The chain saw of a felling head swings out of a steel box. This part is the box's outer wall, on the side away from the tree, and stops the pieces if the chain breaks. Datum: the saw's upright shaft axis.

- The saw's holder sweeps a circle of 125 mm radius about the axis.
- The inner face begins 137 mm ahead of the axis and 14 mm outboard, where a closing bar is joined on. It ends 482 mm behind the axis and 37 mm inboard.
- Floor and roof plates are 232 mm apart.
- A 15 mm base plate, cut to suit the wall, joins its inner face 80 mm above the lower edge.
- The chain weighs 0.6 kg and runs at 40 m/s.
- The wall also meets stumps, stones and snow.
- 300 a year.

A whole chain at 40 m/s carries 0.5 × 0.6 × 40² = 480 J. I take 10 mm S355 against it; whether it stops a broken link is to be tested.

The wall is a single plate, rolled to an inner radius of 155 mm over 109° and then running straight for 440 mm. With no corner, the only seams that a flying link can strike are those of the closing bar and the base plate, and stumps slide along the outside. The straight part leaves the curve at a tangent, so the plate needs one rolling and no second bend.

The curve's centre lies 17 mm behind the shaft axis. That brings the front end in close and still leaves at least 13 mm round the holder's circle.

The height of 232 mm fills the space between floor and roof. Laser cutting the blank gives square edges for the welds. They are brushed to a 0.3 mm break, because hands meet them when the box is open.

CAD program (CadQuery, mm):

```python
"""Box wall. Origin: the curve's centre, 17 mm behind the saw's shaft axis, level with the wall's lower edge; z is up.
The straight part runs toward -y, which in the head points to the rear and 24 degrees inboard."""

from math import cos, radians, sin
import cadquery as cq

SKIN_T = 10
EDGE_BREAK = 0.3
BOX_R = 155
BOX_SWEEP = 109
BOX_LEAD = 440
ROOF_Z = 242


def polar(r, angle):
    return r * cos(radians(angle)), r * sin(radians(angle))


def rolled(r, t, sweep, z0, z1, lead):
    """Plate rolled about z from the x axis on, after a straight lead."""
    return (
        cq.Workplane("XY", origin=(0, 0, z0))
        .moveTo(r, -lead)
        .lineTo(r + t, -lead)
        .lineTo(r + t, 0)
        .threePointArc(polar(r + t, sweep / 2), polar(r + t, sweep))
        .lineTo(*polar(r, sweep))
        .threePointArc(polar(r, sweep / 2), (r, 0))
        .close()
        .extrude(z1 - z0)
    )


def broken(plate, t):
    """Breaks the edges between the cut faces and the two sides of a formed plate."""
    # the upright edges at y = 0 are only where the straight sides run into the curve
    return (
        plate.edges()
        .filter(lambda e: e.Length() > 2 * t and abs(e.Center().y) > 1e-3)
        .chamfer(EDGE_BREAK)
    )


def make_box_wall():
    # also the chain-shot guard
    wall = rolled(BOX_R, SKIN_T, BOX_SWEEP, 0, ROOF_Z - SKIN_T, BOX_LEAD)
    return broken(wall, SKIN_T)


result = make_box_wall()
```
